- Gives a rover's head its smile and hides the driving camera behind it. It has its own colour and comes out at the front.
- Datum: x from the head's centreline, y up from the chin, z back from the face.
- Opening in the head: 46.4 wide, y = 8.3 to 48.2, with a ledge behind at z = 7.5. The ledge leaves 43 free in width.
- Camera: lens 7 across on x = 0, y = 29.5, its tip at z = 3.8. It sees 62 degrees across and 49 up and down.
- Held from behind by one 2.2 mm thread-cutting screw at x = 0, y = 11.5, which reaches 5.4 past the ledge's front face.
- A child may push it with 5 N.
- Quantity: ten a year.

A block 46 x 39.5 mm drops into the opening with 0.2 mm all round. It is 7 mm thick and rests on the ledge, so a push goes straight into the head. Its front lies 0.5 mm behind the face, with a 0.6 mm chamfer.

The smile is a recess 2 mm deep: an ellipse 27 x 29 mm with a circle left standing in its upper half. The lens looks out of the recess through a 7.6 mm hole, where it is hard to notice. The nearest edge of the recess is 4.2 mm from the lens axis and 3.3 mm ahead of its tip, which leaves well over the 25 degrees that the camera needs upwards.

The screw's pilot is 1.7 mm wide and 5.9 deep, so the 5.4 mm of thread does not bottom and 1.1 mm of plastic hides it. Printed in PLA on its back, the part shows the smile upwards and needs no support.

The model, in FreeCAD:

```python
"""Mouth."""

import FreeCAD as App
import Part
from FreeCAD import Vector

SMALL_PILOT = 1.7
MOUTH_W = 46
MOUTH_Y = (8.5, 48)
MOUTH_Z = (0.5, 7.5)
LENS_Y = 29.5
LATCH_Y = 11.5
DOWN = Vector(0, 0, -1)


def block(x, y, z):
    """A block between two values on each axis."""
    return Part.makeBox(
        abs(x[1] - x[0]), abs(y[1] - y[0]), abs(z[1] - z[0]), Vector(min(x), min(y), min(z))
    )


def bore(shape, place, way, d, depth, lead_in=0.0):
    shape = shape.cut(Part.makeCylinder(d / 2, depth, place, way))
    if lead_in:
        shape = shape.cut(Part.makeCone(d / 2 + lead_in, d / 2, lead_in, place, way))
    return shape


def about(width, centre=0.0):
    return centre - width / 2, centre + width / 2


p = block(about(MOUTH_W), MOUTH_Y, MOUTH_Z)
p = p.makeChamfer(0.6, [e for e in p.Edges if abs(e.CenterOfMass.z - MOUTH_Z[0]) < 0.01])

centre = Vector(0, LENS_Y - 1.5, MOUTH_Z[0])
ellipse = Part.Ellipse(centre + Vector(0, 14.5, 0), centre + Vector(-13.5, 0, 0), centre)
pocket = Part.Face(Part.Wire(ellipse.toShape())).extrude(Vector(0, 0, 2))
pocket = pocket.cut(Part.makeCylinder(6.8, 4, Vector(0, LENS_Y + 11, MOUTH_Z[0] - 1)))
p = p.cut(pocket)

p = bore(p, Vector(0, LENS_Y, MOUTH_Z[1]), DOWN, 7.6, MOUTH_Z[1], 0.5)
p = bore(p, Vector(0, LATCH_Y, MOUTH_Z[1]), DOWN, SMALL_PILOT, 5.9)

result = p.removeSplitter()
Part.show(result)
```
